The shoulder of a wafer-handling arm turns on two 6002 ball bearings, 15 x 32 x 9 mm, in one 32 mm bore. Design what keeps them apart.

With the lower face of the upper bearing as z = 0, the upper face of the lower bearing is at z = -37. A 15 mm shaft runs through both. Only the outer rings may be touched; the inner rings turn with the shaft.

The arm reaches into a vacuum, so the room's air pushes the shaft, which is 20 mm thick in its seal above the bearings, upward with about 31 N. This force passes from the lower bearing through your part to the upper one. The bearings sit on the air side. The part goes in from below by hand, after the upper bearing. Yearly need: 30.

This is a plain sleeve, 37 mm long, turned from aluminium 6061 tube in one chucking so that its ends come out square to its outside. If they were not, the rings would sit askew in the bore.

Outside it measures 31.9 mm. The 0.1 mm of play in the 32 mm bore lets it slide in by hand, and it need not centre anything, as the bearings have their own seat.

The 27 mm bore leaves a wall of 2.45 mm. That covers the outer rings and stays clear of the inner ones, with 6 mm of air round the shaft. The end face is 227 mm², so 31 N press on it with 0.14 MPa. Steel would gain nothing.

The model, in build123d:

```python
"""Bearing spacer. Its lower end is at z = 0 here, which is z = -37 in the brief."""

from build123d import *

CUT = Mode.SUBTRACT


def level(z):
    return Pos(0, 0, z)


def disc(d, z0, z1, at=((0, 0),), mode=Mode.ADD):
    """Cylinders from z0 to z1 at each point or place."""
    with Locations(*[(p if isinstance(p, Location) else Pos(*p)) * level((z0 + z1) / 2) for p in at]):
        Cylinder(d / 2, abs(z1 - z0), mode=mode)


def bore(d, z0, z1, at=((0, 0),)):
    disc(d, z0, z1, at, CUT)


def ring(outer, inner, z0, z1):
    disc(outer, z0, z1)
    bore(inner, z0, z1)


LOWER_BEARING = -46
outer = 31.9
inner = 27
length = -LOWER_BEARING - 9

with BuildPart() as p:
    ring(outer, inner, 0, length)

result = p.part
```
